- Job: two identical pieces, one turned over, clamp an aircraft's tail tube in its pod and let it be taken out with one bolt.
- Datum: the tube's axis at the bolt; y aft, z outward along the bolt, in mm.
- Tube: carbon, 20 outside, 18 inside, front end at y = -45, with a slot 3.1 wide and 5 deep across that end. A 4.1 hole passes the M4 bolt.
- Two plywood frames hold the pair at y = -47 to -44 and y = 20 to 23. Each has a 24.2 hole and a slot 36 x 4.8 across it. Two plywood cheeks join the frames, one along each side of the pair, 36 apart.
- One piece takes an M4 nut, 7 across flats. The other takes a cap's hexagon spigot, 6.9 across flats, whose end lies at z = 14 and whose cap starts at z = 19.2.
- Loads: 18 N on the tail, 558 behind the bolt; bolt tightened to 1 N m.
- 6,000 a year.

The bolt clamps with about 1 / (0.2 × 0.004) = 1,250 N, so the piece must be stiff and hard under the nut. The nut's face may be as small as 5.9 mm across, round a hole of 4.27 mm, so the seat bears up to 1,250 / 13 = 96 MPa. Injection-moulded PA6-GF30 stands that, with about 110 MPa even when damp, but it creeps, and the clamp will slacken somewhat; the bolt still pins the tube. One mould serves both halves.

Each half stops 0.3 mm short of the middle. The pair therefore leaves a 0.6 mm slit, and the bolt grips the tube before the flanges can meet. The 2 mm flanges fill the frames' slots and stop the socket from turning. They are 35.6 mm wide, which leaves 0.2 mm on each side in the slots and between the cheeks; at the full 36 mm the loose half would have no play sideways.

In front the bore narrows from 20 to 16 mm, a shoulder that sets the tube's depth. A key 3 mm wide enters the tube's slot, so the bolt hole lines up by itself.

The boss rises to 19 mm. Its hexagon pocket, 7.1 mm across flats and 5 mm deep, fits either the nut or the spigot, which is what lets the two halves be the same.

The part in CadQuery (millimetres):

```python
"""Boom socket half. The upper half, which lies loose in the formers; the lower one is the same, turned over and glued. Origin: on the boom's axis at the bolt."""

import math

import cadquery as cq

DRAFT = 1
BOOM_D = 20
BOOM_BORE = 18
BOOM_Y = (327, 868)
SOCKET_Y, SOCKET_FLANGE, SOCKET_GAP = (325, 430), (35.6, 78, 2), 0.6  # flange width (0.4 less than the formers' slots), length and thickness, and the slit between the two halves
SOCKET_MOUTH, BOOM_KEY = 16, (3, 5)  # the shoulder that the boom stops on, and the keys that clock it, one in each half: width, and depth of the boom's slot, which is 0.5 more than the key's length
SOCKET_R = BOOM_D / 2 + 2
BOOM_BOLT_Y, BOOM_BOLT_HOLE, BOSS_D, BOSS_H, NUT_SEAT, NUT_POCKET = 372, 4.1, 12, 19, 14, 7.1  # the bolt locks the boom in, and draws the loose upper half down onto it


def block(x0, x1, y0, y1, z0, z1):
    return cq.Workplane("XY").box(x1 - x0, y1 - y0, z1 - z0, centered=False).translate((x0, y0, z0))


def rod(d, start, end):
    """A rod along the boom's axis, from y = start to y = end."""
    return cq.Workplane("XZ", origin=(0, end, 0)).circle(d / 2).extrude(end - start)


def socket_room():
    """The boom's bore with its shoulder and one key. Origin: on the boom's axis at the bolt."""
    shoulder, (wide, long) = BOOM_Y[0] - BOOM_BOLT_Y, BOOM_KEY
    return (
        rod(BOOM_D, shoulder, 100)
        .cut(block(-wide / 2, wide / 2, shoulder, shoulder + long - 0.5, BOOM_BORE / 2 - 0.5, BOOM_D))
        .union(rod(SOCKET_MOUTH, -100, shoulder))
    )


front, back = (y - BOOM_BOLT_Y for y in SOCKET_Y)
width, length, thickness = SOCKET_FLANGE

flange = block(-width / 2, width / 2, front, front + length, SOCKET_GAP / 2, SOCKET_GAP / 2 + thickness)
boss = cq.Workplane("XY").circle(BOSS_D / 2 + 0.2).extrude(BOSS_H, taper=DRAFT)
drafted_ends = (
    cq.Workplane("XY", origin=(0, (front + back) / 2, 0))
    .rect(2 * width, back - front)
    .extrude(BOSS_H, taper=DRAFT)
)
bolt_hole = (
    cq.Workplane("XY", origin=(0, 0, BOOM_D / 2 - 1))
    .circle(BOOM_BOLT_HOLE / 2)
    .extrude(BOSS_H, taper=-DRAFT)
)

# M4 nut, or the cap's spigot
pocket_depth = BOSS_H - NUT_SEAT
pocket_top = NUT_POCKET + 2 * pocket_depth * math.tan(math.radians(DRAFT))
nut_pocket = (
    cq.Workplane("XY", origin=(0, 0, NUT_SEAT))
    .polygon(6, NUT_POCKET / math.cos(math.pi / 6))
    .workplane(offset=pocket_depth)
    .polygon(6, pocket_top / math.cos(math.pi / 6))
    .loft()
)

result = (
    rod(2 * SOCKET_R, front, back)
    .union(flange)
    .union(boss)
    .intersect(drafted_ends)
    .cut(block(-width, width, front - 1, back + 1, -1, SOCKET_GAP / 2))
    .cut(socket_room())
    .cut(bolt_hole)
    .cut(nut_pocket)
)
```
